A telescopic slide doubles its travel with a gear that rolls between two toothed bars, one on the plate below and one under the plate above. Design the bar; both places should take the same one, so 40 a year.

The gear has module 2, 22 teeth, a 20 degree pressure angle and a width of 18 mm. Its axis runs 35.5 mm from the face the bar is mounted on, and it rolls 315 mm each way from the bar's middle. With the gear at mid-travel, a tooth gap must face it. The plates are 12 mm thick, and tools reach the joint only through them.

Peak force along the bar is 2.2 kN, reversing at every transfer. Side room is 12 mm either way from the gear's centre plane. Paper dust settles here, and grease is renewed seldom.

The gear's pitch radius is 22 mm, so the bar's pitch line must lie 13.5 mm from its back. I make it 13.45, which leaves a little clearance, and the full height is 15.45 mm.

The gear covers 630 mm. With 110 teeth the bar is 691 mm long and leaves 30 mm spare at each end. The width is 19.05 mm, a stock bar slightly wider than the gear. Tooth stress is about 2,200 / (18 x 2 x 0.48) = 127 MPa. C45 carries that, and hardened teeth resist the dust. Hardening bends a slim bar, so it is straightened and its back ground afterwards.

Five M5 threads enter from the back, because screws can only come through the plate. Drilled 10.4 mm deep, they would almost break through under a tooth gap, so each one sits under a tooth. At about 6 kN of preload and a friction of 0.12, five screws hold 3.6 kN without dowels.

CAD program (CadQuery, mm):

```python
"""Rack."""

import math
import cadquery as cq

SIDES = (1, -1)


def both(*values):
    return [side * v for v in values for side in SIDES]


def row(count, pitch):
    return [(k - (count - 1) / 2) * pitch for k in range(count)]


def tan(angle):
    return math.tan(math.radians(angle))


T19 = 19.05
PITCH = {3: 0.5, 4: 0.7, 5: 0.8, 6: 1, 8: 1.25, 10: 1.5, 12: 1.75}
BACKLASH = 0.12
SLIDE_MODULE = 2
RACK_TEETH = 110
RACK_W = T19
RACK_H = 15.45
RACK_L, RACK_LINE = RACK_TEETH * math.pi * SLIDE_MODULE, RACK_H - SLIDE_MODULE
RACK_SCREWS = [k * 24 * math.pi * SLIDE_MODULE + math.pi * SLIDE_MODULE / 2 for k in row(5, 1)]  # each under a tooth


def blind_threads(body, points, screw, depth):
    """Tapped to depth, and drilled two pitches deeper."""
    drill = round(screw - PITCH[screw], 1)
    return (
        body.copyWorkplane(cq.Workplane("XY"))
        .pushPoints(points)
        .circle(screw / 2)
        .cutBlind(depth)
        .copyWorkplane(cq.Workplane("XY"))
        .pushPoints(points)
        .circle(drill / 2)
        .cutBlind(depth + 2 * PITCH[screw])
    )


def rack_teeth():
    """Its back is z = 0 and its teeth point up, with a gap in the middle."""
    pitch, root = math.pi * SLIDE_MODULE, RACK_LINE - 1.25 * SLIDE_MODULE
    half = lambda z: pitch / 4 - BACKLASH / 2 - (z - RACK_LINE) * tan(20)
    flanks = [(x + side * half(z), z) for x in row(RACK_TEETH, pitch) for side, z in ((-1, root), (-1, RACK_H), (1, RACK_H), (1, root))]
    return (
        cq.Workplane("XZ")
        .polyline([(-RACK_L / 2, root), *flanks, (RACK_L / 2, root), (RACK_L / 2, 0), (-RACK_L / 2, 0)])
        .close()
        .extrude(RACK_W / 2, both=True)
    )


rack = rack_teeth()
rack = blind_threads(rack, [(x, 0) for x in RACK_SCREWS], 5, 8.8)

result = rack
```
